Inside a robot joint, a wave spring on the motor shaft has to push with 490 N against a sealed ball bearing without touching anything that stands still. The shaft is 25.006 mm in diameter and turns at about 2,500 rpm; measured backwards from the bearing's rear face, the spring begins at 1.5 mm and covers diameters 25.5 to 32.5 mm, only the bearing's inner ring, up to 28.8 mm across, turns with the shaft, and a fixed clamp ring with a 34.6 mm bore surrounds the space. Production takes 450 a year.

A flat washer as wide as the spring would press on the bearing's seal, which stands still with the outer ring. The seat is therefore stepped. A nose 27.4 mm across and 0.4 mm high bears on the inner ring alone, and behind it a flange 32.5 mm across and 1.1 mm thick takes the whole width of the spring. Together they fill the 1.5 mm.

With its chamfered bore the nose has about 76 mm² of contact, so 490 N gives 6.5 MPa. The flange clears the fixed clamp ring by 1 mm all round.

The bore is 24.98 mm, a press fit of 0.026 mm on the shaft, so the seat turns with it and does not rub.

It is a plain turned ring, made from free-cutting 303 tube so that little metal is wasted in the bore.

The model, in FreeCAD:

```python
"""Large spring seat. Brings the wave spring's force onto the bearing's inner ring alone."""

import FreeCAD as App
import Part
from FreeCAD import Vector

bearing = (6805, 25, 37, 7)  # number, bore, outside, width
spring = (32.5, 25.5, 0.4, 5)  # the brake's nested wave spring: outside, bore, strip, turns
SPRING_SEAT = 1.5


def turned(profile):
    """Revolves (radius, z) corners about z."""
    points = [Vector(r, 0, z) for r, z in profile]
    section = Part.Face(Part.makePolygon(points + points[:1]))
    return section.revolve(Vector(0, 0, 0), Vector(0, 0, 1), 360)


bore, nose, outside = (bearing[1] - 0.02) / 2, bearing[1] / 2 + 1.2, spring[0] / 2
chamfer = 0.3

seat = turned([
    (bore, chamfer),
    (bore + chamfer, 0),
    (nose, 0),
    (nose, 0.4),
    (outside, 0.4),
    (outside, SPRING_SEAT),
    (bore, SPRING_SEAT),
])

result = seat
Part.show(result)
```
